- The tail beam of a small vehicle carries the tow eye. It hangs from the chassis on two upright posts, and needs bracing lengthwise.
- Datum: the beam's top face, on its centre line. The beam is 40 mm wide.
- The underside of a parallel cross member, also 40 mm wide, is 303 mm higher, with its centre line 132 mm further forward.
- The posts are 40 x 40 tube with 2 mm walls, 303 mm long, centred 160 mm either side of the vehicle's middle. Chassis rails begin at 230 mm.
- A tow pulls lengthwise with 5.3 kN, 45 mm below the datum.
- Wet, salty, down to -20 °C.
- Twenty a year, two to a vehicle.

Left to the posts alone, a tow bends each with 2.65 kN x 348 mm = 920 N m. Their 3,670 mm³ would see 250 MPa, more than mild steel yields at. A sloping strut beside each post turns most of that into push and pull.

Between the two centre lines it is 330 mm long and leans 23.5° from upright. Taking the joints as pins, half the tow puts 2.65 x 348 / 303 / sin 23.5° = 7.6 kN into it. In 30 x 30 x 2 tube of S235, with about 217 mm², that is 35 MPa. Bending at the welded ends comes on top.

I set it 205 mm from the middle, where its 30 mm width passes between post and rail. Both ends are sawn to the same 23.5°, so they lie flat on the beam and under the cross member, and one saw setting does both. The strut is narrower than the tubes it meets, so fillet welds have a ledge. One 4 mm vent serves for welding; cavity wax and a plug then keep the salt water out.

CAD program (build123d, mm):

```python
"""Tail strut. Braces the tail's beam lengthwise. A tow with the laden weight, 5.3 kN, puts at most 125 MPa into beam, struts and rails."""

from math import radians, tan
from build123d import *

UP = (0, 0, 1)
WHEELBASE = 1400
TUBE = 40
RAIL_H = 60
TUBE_WALL = 2
BRACE = 30
LOW_Z = 150
RAIL_Z = 503
LOW_TOP = LOW_Z + TUBE / 2
RAIL_UNDER = RAIL_Z - RAIL_H / 2
BEAM_Y = -350
END_YS = (BEAM_Y, WHEELBASE - BEAM_Y)
LUG_L = 60
SADDLE_Y = (1262, 1478)
STABILISER_Y = SADDLE_Y[1] + LUG_L
STABILISER_POST_Y = STABILISER_Y + LUG_L + TUBE / 2
CUT, KEEP = Mode.SUBTRACT, Mode.INTERSECT


def at(point, way=UP, across=None):
    """The place at point whose z points along way, and whose x along across."""
    return Plane(point, x_dir=across, z_dir=way).location


def both(size):
    return (-size, size)


def outline(*corners):
    """A sketch through corners (x, y), or (x, y, radius) where they are rounded."""
    with BuildSketch() as sketch:
        Polygon(*[c[:2] for c in corners], align=None)
        for x, y, radius in (c for c in corners if len(c) > 2):
            fillet(sketch.vertices().sort_by_distance((x, y, 0))[0], radius)
    return sketch.sketch


def rod(diameter, start, end, mode=Mode.ADD):
    """A cylinder between two points."""
    start, end = Vector(start), Vector(end)
    with Locations(at((start + end) / 2, end - start)):
        Cylinder(diameter / 2, (end - start).length, mode=mode)


def prism(sketch, plane, start, end, mode=Mode.ADD):
    """A sketch drawn out from start to end along its plane's normal."""
    extrude(plane.offset(start) * sketch, end - start, dir=plane.z_dir, mode=mode)


def rounded(width, height, radius, centre=(0, 0)):
    with BuildSketch() as sketch:
        with Locations(centre):
            RectangleRounded(width, height, radius)
    return sketch.sketch


def box_tube(width, height, wall, end, start=0):
    """A length of box section along z."""
    prism(rounded(width, height, 1.5 * wall), Plane.XY, start, end)
    prism(rounded(width - 2 * wall, height - 2 * wall, wall / 2), Plane.XY, start, end, CUT)


VENT = 4
POST_L = RAIL_UNDER - LOW_TOP


def vent(z):
    rod(VENT, (0, 0, z), (TUBE, 0, z), CUT)


STRUT_WAY = Vector(0, STABILISER_POST_Y - END_YS[1], POST_L)
TAIL_STRUT = (STRUT_WAY.length, *[STRUT_WAY.get_angle(Vector(UP))] * 2)


def brace(length, foot, head):
    """A mitred tube. Its z runs up the slope from the datum, and its x points forward and down."""
    cut = lambda z, mitre: [(x, z + x * tan(radians(mitre))) for x in both(BRACE)]
    with BuildPart() as tube:
        box_tube(BRACE, BRACE, TUBE_WALL, length + BRACE, -BRACE)
        prism(outline(*cut(0, foot), *reversed(cut(length, head))), Plane.XZ, *both(BRACE), KEEP)
        vent(length / 2)
    return tube.part


result = brace(*TAIL_STRUT)
```
